A robot vacuum looks ahead with an infrared sensor behind its moving bumper. This part closes the opening in front of that sensor. Heights are from the floor, radii from the robot's upright axis.

- The opening is 46 wide and 19 high with 8.5 mm corners. Its centre is straight ahead at height 48.
- The bumper's outer face has radius 159.5 at height 26 and 158.5 at 75.5. Its inner face has radius 157.5 at height 17 and 156.55 at 73.6.
- The sensor's three lenses are at height 48, 10 mm apart, with their fronts 149.5 ahead of the axis. The bumper can move 4 mm back toward them.
- On both sides of the sensor stands the chassis's wall, with an opening about 36 wide from height 37 up for the sensor's view. The wall's outer face is centred 4 mm behind the robot's axis, and has radius 155.5 at height 36.5 and 155.3 at 59.5.
- Infrared light must pass both ways, while the sensor stays hidden from view.
- The outside must be flush, with no edge to catch on furniture.
- It takes knocks of 0.15 J.
- 60,000 a year.

The window has to pass infrared, hide what is behind it and survive knocks. I mould it in polycarbonate coloured black but clear to infrared, which is tougher than acrylic.

Its front follows the bumper's cone, so it lies flush. The plug that fills the opening is 0.1 mm smaller all round. Behind the wall a flange reaches 2 mm past the opening on every side and is 1.2 mm thick. It hides the joint and gives about 240 mm² for adhesive, with 0.05 mm left for the glue.

With the bumper pushed fully back, about 2 mm remains between the window and the lenses. The flange's ends come much closer to the chassis's wall: 0.4 mm at the bottom and just over 0.2 mm at the top. So the flange can't be made thicker.

The weak point is the direction of a knock, which pushes the flange off its seat and loads the bond in tension. An outer flange would avoid that, but it would stand proud of the bumper. The bond has to be tested.

The model, in CadQuery:

```python
"""Front window."""

import cadquery as cq

WALL = 2
BODY_R, RIM_R, RIM_Z = 159.5, 158.5, 76.5  # radius of the bumper's outer face at height 26, then radius and height of its crest
BUMPER_FOOT = 17
RIB_Z = 26
WINDOW_W, WINDOW_H, WINDOW_Z = 46, 19, 48


def turned(*points):
    """A profile of (radius, z) revolved about an upright axis."""
    return cq.Workplane("XZ").polyline(points).close().revolve(360, (0, 0), (0, 1))


UNDER_RIM = (156.55, 73.6)


def window_prism(grow=0):
    return (
        cq.Workplane("XZ", origin=(0, -140, WINDOW_Z))
        .rect(WINDOW_W + 2 * grow, WINDOW_H + 2 * grow)
        .extrude(30)
        .edges("|Y")
        .fillet(8.5 + grow)
    )


def bumper_room(inset=0):
    return turned((0, BUMPER_FOOT), (BODY_R - WALL - inset, BUMPER_FOOT), (UNDER_RIM[0] - inset, UNDER_RIM[1]), (0, UNDER_RIM[1]))


def bumper_skin(out=0):
    return turned((0, RIB_Z), (BODY_R + out, RIB_Z), (RIM_R + out, RIM_Z - 1), (0, RIM_Z - 1))


def make_front_window():
    window = window_prism(-0.1).intersect(bumper_skin()).cut(bumper_room(0.05))
    flange = window_prism(2).intersect(bumper_room(0.05)).cut(bumper_room(1.25))
    return window.union(flange)


result = make_front_window()
```
